Needed: 50,000 a year of a pinion that turns freely on a fixed pin inside a small servo. A thin wheel, fixed to its lower end, drives it. Heights from its underside:
- Pin: hardened dowel, 2 mm, tolerance m6. It is pushed down through the pinion during assembly.
- Drives a case-hardened steel wheel of 46 teeth, module 0.3, 20 degrees, profile shift −0.5, centres 8.87 mm apart, at z 1.35 to 2.95 mm. Ratio 46:13.
- The thin wheel occupies z 0 to 1 mm.
- A fixed bush lies below at z −0.05, and another rotating gear above at z 3.25.
- 0.075 N m at worst, about 38 N at the teeth; 2,360 rpm unloaded.
- Greased for life. Bores under 3 mm can be reamed here, but not ground.

A 2 mm pin through a 13-tooth pinion of module 0.3 doesn't leave much steel. With a profile shift of +0.5 the roots are 3.45 mm across, so the rim over the bore is 0.71 mm, about the height of a tooth. A separate bronze lining would use up most of that, so the hardened bore runs directly on the greased pin.

The bore can't be corrected after hardening. I ream it to 2.03 mm, wide enough to take some movement in the furnace and still turn on the dowel. The cost is a little more play, which matters less this early in the train.

The part is 16MnCr5, turned, hobbed over its full 3.2 mm and case-hardened. The lowest 1 mm of the teeth is turned down to 4.2 mm and enters a toothed hole in the thin wheel. A 0.3 mm lead-in at the top of the bore guides the pin.

The part in FreeCAD (millimetres):

```python
"""First pinion."""

import math
import FreeCAD as App
import Part
from FreeCAD import Vector


class Teeth:
    def __init__(self, module, count, shift, backlash=0.02, angle=20):
        self.module = module
        self.count = count
        self.shift = shift
        self.backlash = backlash
        self.angle = angle


LEAD_IN = 0.3
PINION_1 = Teeth(0.3, 13, 0.5)
WHEEL_1_FACE = 1
PINION_1_L = 3.2
TOOTH_EDGE = 0.2
PINION_1_BORE = 2.03  # reamed wide for the hardening, since no bore under 3 can be ground


def pitch_d(gear):
    return gear.module * gear.count


def tip_d(gear):
    return pitch_d(gear) + 2 * gear.module * (1 + gear.shift)


def root_d(gear):
    return pitch_d(gear) - 2 * gear.module * (1.25 - gear.shift)


def seat_d(pinion):
    """The pinion's teeth are turned down to this where they enter the wheel."""
    return round(pitch_d(pinion) + 2 * pinion.module * pinion.shift, 1)


def polar(radius, angle):
    return Vector(radius * math.cos(angle), radius * math.sin(angle), 0)


def half_tooth(gear, radius):
    """Half the angle that an involute tooth takes at this radius."""
    pressure = math.radians(gear.angle)
    thickness = gear.module * (math.pi / 2 + 2 * gear.shift * math.tan(pressure)) - gear.backlash
    roll = math.acos(min(pitch_d(gear) / 2 * math.cos(pressure) / radius, 1))
    return thickness / pitch_d(gear) + math.tan(pressure) - pressure - math.tan(roll) + roll


def tooth_gaps(gear, length):
    """What the hob takes from the blank; a tooth stays on +x."""
    middle, top = math.pi / gear.count, tip_d(gear) / 2 + 0.05 * gear.module
    root = root_d(gear) / 2
    start = max(root, pitch_d(gear) / 2 * math.cos(math.radians(gear.angle)))
    radii = [start + (top - start) * (k / 5) ** 1.5 for k in range(6)]
    sides, rims, feet = [], [], []
    for side in (-1, 1):
        flank = [polar(r, side * (middle - half_tooth(gear, r))) for r in radii]
        feet.append(polar(root, side * (middle - half_tooth(gear, root))))
        rims.append(flank[-1])
        curve = Part.BSplineCurve()
        curve.interpolate(flank)
        edges = [curve.toShape()]
        if start > root:
            edges = [Part.makeLine(feet[-1], flank[0])] + edges
        sides.append(edges)
    outside = Vector(top + gear.module, 0, 0)
    rim = [Part.makeLine(rims[0], outside), Part.makeLine(outside, rims[1])]
    foot = Part.makeLine(feet[1], feet[0])
    outline = Part.Wire(sides[0] + rim + sides[1][::-1] + [foot])
    gap = Part.Face(outline).extrude(Vector(0, 0, length))
    return [
        gap.rotated(Vector(0, 0, 0), Vector(0, 0, 1), math.degrees(middle) + k * 360 / gear.count)
        for k in range(gear.count)
    ]


def turned(*profile):
    """Round piece from its half section, as (diameter, z)."""
    points = [Vector(d / 2, 0, z) for d, z in profile]
    section = Part.Face(Part.makePolygon(points + points[:1]))
    return section.revolve(Vector(0, 0, 0), Vector(0, 0, 1), 360)


def pinion_profile(gear, length, seat_l):
    """Outside of a pinion's blank, from the seat's end up."""
    tip, edge = tip_d(gear), TOOTH_EDGE
    foot = [(seat_d(gear) - 2 * edge, 0), (seat_d(gear), edge), (seat_d(gear), seat_l), (tip, seat_l)]
    return foot + [(tip, length - edge), (tip - 2 * edge, length)]


gear = PINION_1
length = PINION_1_L
seat_l = WHEEL_1_FACE
bore = PINION_1_BORE
lead = LEAD_IN

hole = [(bore + 2 * lead, length), (bore, length - lead)]
blank = turned((bore, 0), *pinion_profile(gear, length, seat_l), *hole)
# the blank's seam lies in a gap, so that no tooth is split
blank = blank.rotated(Vector(0, 0, 0), Vector(0, 0, 1), 180 / gear.count)
body = blank.cut(tooth_gaps(gear, length))

result = body
Part.show(result)
```
